- Function: covers the hip motor of a walking robot and carries the pivot on which the thigh turns at its outer side.
- Datum: the outer face of the thigh frame, measured outward along the hip's pitch axis.
- Thigh frame: a Ø97 ring. Four M3 screws on Ø89 come through it and reach 6.5 mm past the datum.
- Motor: Ø81, standing out 26.6 mm, with plugs on its end. It needs air, and a 4 mm cable leaves sideways through a rubber bush for a 13.5 mm hole.
- Pivot bearing: bore 15 mm, width 7 mm, inner face at 66.5 mm. A fixed cheek surrounds it from that plane outward, and only the inner ring may be touched.
- Load at the bearing: 560 N, square to the axis.
- Yearly need: 120.

Cover and pivot share one axis, so I make them one turned piece. A separate stub shaft would add a joint in the load path.

The can is Ø96 outside and Ø81.1 inside. The 7.45 mm wall is what the M3 threads on Ø89 need, and it makes a stiff tube. The pivot load acts 70 mm from the frame: 560 N × 0.07 m = 39 N m, or about 440 N on the most loaded screw.

The end wall is 5 mm thick. A Ø18 shoulder stands 2 mm out of it, so the wall clears the fixed cheek and only the inner ring is touched. The journal is Ø15.01 for a press fit, with a 9 mm bore. Its bending stress is about 7 MPa.

Eighteen 7.5 mm vents ring the can at 31 mm, just past the motor's end, with at least 6.6 mm of metal between them. The cable port sits further out, at 49 mm, past the plugs. Vents at 25 mm, level with the motor's end, would be too far in: the motor fills the bore up to 26.6 mm and would cover about three quarters of each. At 31 mm they start at 27.25 mm, which clears the motor and leaves 7.5 mm of metal to the cable port. 7075 suits both the journal and the threads.

CAD program (FreeCAD, mm):

```python
"""Hip can. Covers the pitch motor and carries the journal for the yoke's cheek."""

import math
import FreeCAD as App
import Part
from FreeCAD import Vector

PITCH = {2: 0.4, 2.5: 0.45, 3: 0.5, 4: 0.7, 5: 0.8, 6: 1, 8: 1.25}  # ISO metric coarse
TIGHT = 0.02
LEAD = 0.4


def circle_of(count, across, start=0.5):
    """Spots on a bolt circle; start is in pitches from the x axis."""
    return tuple((across / 2 * math.cos(t), across / 2 * math.sin(t)) for t in (2 * math.pi * (k + start) / count for k in range(count)))


def section(*corners):
    """A half section to revolve about z, from (diameter, z) or (diameter, z, chamfer)."""
    spots, out = [Vector(c[0] / 2, 0, c[1]) for c in corners], []
    for k, (p, c) in enumerate(zip(spots, corners)):
        if len(c) > 2:
            for q in (spots[k - 1], spots[(k + 1) % len(spots)]):
                out.append(p + (q - p).normalize() * c[2])
        else:
            out.append(p)
    return Part.Face(Part.makePolygon(out + [out[0]]))


def tapped(spots, m, length, grip):
    """The threads that the screws go into: blind with room for the tap's lead."""
    deep = length - grip + 2 * PITCH[m]
    tools = []
    for x, y in spots:
        tools.append(Part.makeCylinder(m / 2, deep, Vector(x, y, 0)))
        tools.append(Part.makeCylinder((m - PITCH[m]) / 2, 2 * PITCH[m], Vector(x, y, deep)))
    return tools


CABLE_WAY = 12 + 1.5  # the hole for its cable bush

M97_D = 97  # over the gear ring
M97_BODY = 81  # over the motor, which is the pilot
M97_MOUNT = 24.5 + 6
M97_CIRCLE = (M97_D + M97_BODY) / 2

RING = 11
HIP_PLATE_X = -43 + M97_MOUNT
HIP_CHEEK_X = 65
HIP_CAN = HIP_CHEEK_X - HIP_PLATE_X - RING

end = HIP_CAN - 2
can = section(
    (M97_BODY + 0.1, 0, LEAD),
    (96, 0, 0.5),
    (96, end, 2),
    (18, end),
    (18, HIP_CAN),
    (15 + TIGHT / 2, HIP_CAN),
    (15 + TIGHT / 2, HIP_CAN + 7, LEAD),
    (9, HIP_CAN + 7),
    (9, end - 5),
    (M97_BODY + 0.1, end - 5),
).revolve(Vector(0, 0, 0), Vector(0, 0, 1), 360)

tools = tapped(circle_of(4, M97_CIRCLE, 0), 3, 14, 7.5)
vent = Part.makeCylinder(7.5 / 2, 10, Vector(0, -49, 31), Vector(0, 1, 0))
for k in range(18):  # vents, just past the motor's end
    tools.append(vent.rotated(Vector(0, 0, 0), Vector(0, 0, 1), 20 * k))
tools.append(Part.makeCylinder(CABLE_WAY / 2, 10, Vector(0, -49, 49), Vector(0, 1, 0)))  # for the cables

result = can.cut(tools)
Part.show(result)
```
